On a motorised bed, an energy chain lying on its side brings cables from a moving stage plate to the bed top. This part holds the chain's fixed end link on the plate. The link is 36 mm long, 26 mm wide and 24 mm high. Its base stands upright, its middle is 55 mm above the plate, and two M4 screws 20 mm apart hold it. The plate has two M4 threads, also 20 mm apart, 17 mm from the link's base plane and on the link's side of it. The pad's board passes 80 mm above the plate. Allow for 20 N from the chain in any direction. The bed is built 100 times a year.

The link needs an upright face over a level one, so an angle folded from 3 mm steel does the whole job. The leg is 68 mm high, which ends it level with the link's upper edge and 12 mm under the passing board. It is 36 mm wide, as long as the link. Pushed sideways with 20 N, the leg sees 20 × 52 / 54 = 19 N/mm² at the bend, so it needs no rib.

The foot is 32 mm deep and runs under the link, where the plate's threads are. Its two 4.5 mm holes therefore have to be screwed down before the link goes on. The leg's holes are tapped M4, so no nuts are needed behind it. Laser cutting makes the outline and all four holes, and one fold finishes the form. It is zinc-plated.

The part in CadQuery (millimetres):

```python
"""Chain bracket. On the stage plate, for the fixed end of the crosswise chain, which lies on its side."""

import cadquery as cq

CLEAR = {3: 3.4, 4: 4.5, 5: 5.5, 6: 6.6, 8: 9.0, 10: 11.0, 12: 13.5}
FRAME_TOP = 533
RAIL_BED_T = 8
GUIDE_H = 30
RAIL_X_Z = FRAME_TOP + RAIL_BED_T
PLATE_T = 15
PLATE_Z = RAIL_X_Z + GUIDE_H
PLATE_TOP = PLATE_Z + PLATE_T
CHAIN_END = (36, 26, 24)
CHAIN_HOLES = 20
TROUGH_T = 3
CHAIN_FOOT = 32
CHAIN_FOOT_HOLES = 20
SIDE_H = 50
SIDE_Z = 616


def grid(dx, dy, x=0, y=0):
    """The corners of a hole pattern; a side of 0 gives a pair."""
    return sorted({(x + s * dx / 2, y + t * dy / 2) for s in (-1, 1) for t in (-1, 1)})


CHAIN_SCREWS = grid(CHAIN_HOLES, 0, -CHAIN_END[0] / 2)


def bent_angle(foot, leg, t, r, x0, x1):
    """Sheet bent to an L along x: its foot lies on z = 0 and runs toward +y, its leg rises at y = 0."""
    return (
        cq.Workplane("YZ", origin=(x0, 0, 0))
        .moveTo(foot, 0)
        .lineTo(r + t, 0)
        .tangentArcPoint((0, r + t), relative=False)
        .lineTo(0, leg)
        .lineTo(t, leg)
        .lineTo(t, t + r)
        .tangentArcPoint((t + r, t), relative=False)
        .lineTo(foot, t)
        .close()
        .extrude(x1 - x0)
    )


RUNG_Z = SIDE_Z + SIDE_H / 2

length, width, _ = CHAIN_END
foot_holes = (
    cq.Workplane("XY")
    .pushPoints([(x, CHAIN_FOOT_HOLES) for x, _ in CHAIN_SCREWS])
    .circle(CLEAR[4] / 2)
    .extrude(TROUGH_T)
)
leg_holes = (
    cq.Workplane("XZ")
    .pushPoints([(x, RUNG_Z - PLATE_TOP) for x, _ in CHAIN_SCREWS])
    .circle(4 / 2)
    .extrude(-TROUGH_T)
)
bracket = (
    bent_angle(CHAIN_FOOT, RUNG_Z + width / 2 - PLATE_TOP, TROUGH_T, TROUGH_T, -length, 0)
    .cut(foot_holes)
    .cut(leg_holes)
)

result = bracket
```
